Here is the fixed side of a DC breaker pole: 60 A steady, about 6 N of contact pressure, arcs on a 500 V circuit, 80 °C around it. We'll need 40,000 a year.

Datum: x forward from the rail, y up, z from the pole's midplane, in mm. It carries a silver contact tip, 4 × 5 × 1, centred at x 29.8 with its underside on y 2.5. An iron yoke, 10 wide, is brazed under it; the yoke's top is at y 1.3 and starts at x 28.5. A 3 mm round coil wire is welded end-on to a face at x 26.5, centred at y -2, z -5. Behind stand steel arc plates, 13 wide, from y -0.3 downward, the nearest face at x 24.3; the arc must run from the tip down to face them. The coil's other terminal begins below, at y -11.

One bent piece of copper can be both contact carrier and front arc runner. A shelf at y 1.3 to 2.5 takes the tip on top and the yoke beneath, and an upright leg faces the plates across 1 mm. The bend between them gives the arc a smooth way down.

The shelf is 10 mm wide like the yoke: 10 × 1.2 = 12 mm², or 5 A/mm² at 60 A. Below y -0.4 the leg widens to 13 mm. There it covers the plates' full width, and the coil wire, which reaches out to z -6.5, lands wholly on copper.

The leg stops at y -9.5, 1.5 mm short of the coil's other terminal, so the current can't skip the coil. It is blanked from 1.2 mm strip, bent with one thickness inside, and silver plated.

The model, in CadQuery:

```python
"""Fixed contact. Carrier of the contact tip, and front arc runner."""

import cadquery as cq

TAIL_FACE = 26.5
THICK_T = 1.2
YOKE_W = 10
TAIL_X = TAIL_FACE - THICK_T / 2
RUNNER_W = 13
FIXED_PATH, FIXED_NECK = [(TAIL_X, -9.5), (TAIL_X, 1.9), (32, 1.9)], -0.4  # above the neck it is as wide as the yoke

foot = FIXED_PATH[0][1]
tip, arm_y = FIXED_PATH[2]
back = TAIL_FACE - THICK_T
top = arm_y + THICK_T / 2
under = arm_y - THICK_T / 2

# The bend has inside radius THICK_T
bend_x = TAIL_FACE + THICK_T
bend_y = under - THICK_T

strip = (
    cq.Workplane("XY")
    .moveTo(back, foot)
    .lineTo(back, bend_y)
    .tangentArcPoint((bend_x, top), relative=False)
    .lineTo(tip, top)
    .lineTo(tip, under)
    .lineTo(bend_x, under)
    .tangentArcPoint((TAIL_FACE, bend_y), relative=False)
    .lineTo(TAIL_FACE, foot)
    .close()
    .extrude(YOKE_W / 2, both=True)
)

runner = (
    cq.Workplane("XY")
    .box(THICK_T, FIXED_NECK - foot, RUNNER_W)
    .translate((TAIL_X, (foot + FIXED_NECK) / 2, 0))
)

result = strip.union(runner)
```
